Halfway up a welding robot's hollow link arm is a hand window, 58 mm wide and 90 mm long, through which the cables inside are reached. This part closes it and also holds the cable bundle. From the window's centre, the arm offers four M5 threads at 44 x 106 mm on a flat pad, tapped right through into its hollow. A bought clamp for a 26 mm bundle mounts on the inner side, centred, with two M5 screws 45 mm apart across the arm. Its foot is 5 mm thick and its screws are 10 mm long. The bundle tugs at the clamp whenever the arm moves. Outside there is spatter and hosing down, and the joint is sealed with liquid gasket. Yearly need: 900.

Since the clamp hangs on this cover, fitter and cables meet at one place: the clamp goes on first, then cover and clamp enter the window together.

The clamp sets the thickness. Its 10 mm screws lose 5 mm in the foot, which leaves 5 mm of thread. A 6 mm plate takes all of it without the screws standing out through the sealed face. From a 3 mm sheet they would stand out by 2 mm. Both threads run right through the plate, and the arm's four run through its wall, where the gasket can't help, so all six screws go in with thread locker: it seals the threads against the hose and keeps the tugging bundle from working them loose.

The plate is 70 x 122 mm with 10 mm corners. It laps the window by 6 mm at the sides and 16 mm at the ends, where the four screw holes stand 5 mm clear of the opening. That gives the gasket an unbroken land.

It is flat, so I have it laser-cut from 5052-H32, which stands up to a wet hall, then tapped for the clamp and painted.

The part in CadQuery (millimetres):

```python
"""Link cover."""

import cadquery as cq

CLEAR = {3: 3.4, 4: 4.5, 5: 5.5, 6: 6.6, 8: 9, 10: 11}
WINDOW = (58, 90)
COVER_T = 6
LIMB = 26
CLAMP_SPOTS = [((LIMB + 19) / 2, 0), (-(LIMB + 19) / 2, 0)]

result = (
    cq.Workplane("XY")
    .rect(WINDOW[0] + 12, WINDOW[1] + 32)
    .extrude(COVER_T)
    .edges("|Z")
    .fillet(10)
    # tapped through
    .faces(">Z")
    .workplane(origin=(0, 0, COVER_T))
    .pushPoints(CLAMP_SPOTS)
    .hole(5)
    # clearance holes
    .faces(">Z")
    .workplane(origin=(0, 0, COVER_T))
    .rarray(44, WINDOW[1] + 16, 2, 2)
    .hole(CLEAR[5])
)
```
